- Sealing tape comes down from a reel and runs over a fixed round rod. One of these on each side of the tape keeps it in line.
- Rod: stainless steel, 6.35 mm, smooth, open at one end.
- The tape is 22 mm wide and runs with 0.5 mm of play at each edge.
- The operator moves both parts for another width, with a hex key and without taking the rod out. They must then stay put.
- Forces: only the tape's edge, a few newtons sideways.
- The tape's edge must not be nicked, or climb over.
- Dry, indoors, some lint.
- 600 a year.

A plain ring with a clamping screw is enough for a few newtons. It is turned from aluminium bar, 16 mm across and 8 mm long, with a 6.4 mm bore that slides on the rod by hand.

The outside diameter leaves a wall 4.8 mm high above the rod, far more than the tape's thickness, so the edge doesn't climb over. The face that the tape touches is turned flat, and tumbling takes off the burrs that could nick it. The 8 mm length keeps the ring square on the rod and gives room for the screw in its middle.

That screw is an M4, tapped radially through one wall. The wall gives it 4.8 mm of thread, more than its own diameter, which holds well in aluminium although it is loosened often.

The model, in build123d:

```python
"""Tape guide collar."""

import math
from build123d import *

X = Vector(1, 0, 0)
Y = Vector(0, 1, 0)
CUT = Mode.SUBTRACT


def facing(at, way, turn=0):
    """A place whose z points along way, turned about it."""
    way = Vector(way)
    across = Y if abs(way.X) > 0.9 else X
    return Location(Plane(at, x_dir=across - way * way.dot(across), z_dir=way)) * Rot(0, 0, turn)


COLLAR_D = 16
COLLAR_L = 8


def rods(d, places, way, length, mode=Mode.ADD):
    with Locations(*(facing(at, way) for at in places)):
        Cylinder(d / 2, length, align=(Align.CENTER, Align.CENTER, Align.MIN), mode=mode)


def holes(d, places, way, depth):
    rods(d, places, way, depth, CUT)


def outline(*points):
    """A face through corners (u, v) or (u, v, radius)."""
    corners, path = [Vector(p[0], p[1]) for p in points], []
    for k, (corner, point) in enumerate(zip(corners, points)):
        if len(point) < 3 or not point[2]:
            path.append([corner])
            continue
        back, on = (corners[k - 1] - corner).normalized(), (corners[(k + 1) % len(corners)] - corner).normalized()
        half = math.acos(back.dot(on)) / 2
        leg = point[2] / math.tan(half)
        path.append([corner + back * leg, corner + (back + on).normalized() * point[2] * (1 / math.sin(half) - 1), corner + on * leg])
    edges = []
    for here, there in zip(path, path[1:] + path[:1]):
        if len(here) == 3:
            edges.append(Edge.make_three_point_arc(*here))
        if (there[0] - here[-1]).length > 1e-6:
            edges.append(Edge.make_line(here[-1], there[0]))
    return Face(Wire(edges))


def turned(*points, at=Location(), mode=Mode.ADD):
    """Revolves corners (radius, z) about z."""
    revolve(outline(*points).moved(at * Location(Plane.XZ)), Axis.Z.located(at), mode=mode)


with BuildPart() as piece:
    turned((3.2, 0), (COLLAR_D / 2, 0), (COLLAR_D / 2, COLLAR_L), (3.2, COLLAR_L))
    holes(4, [(0, 0, COLLAR_L / 2)], X, COLLAR_D / 2)

result = piece.part
```
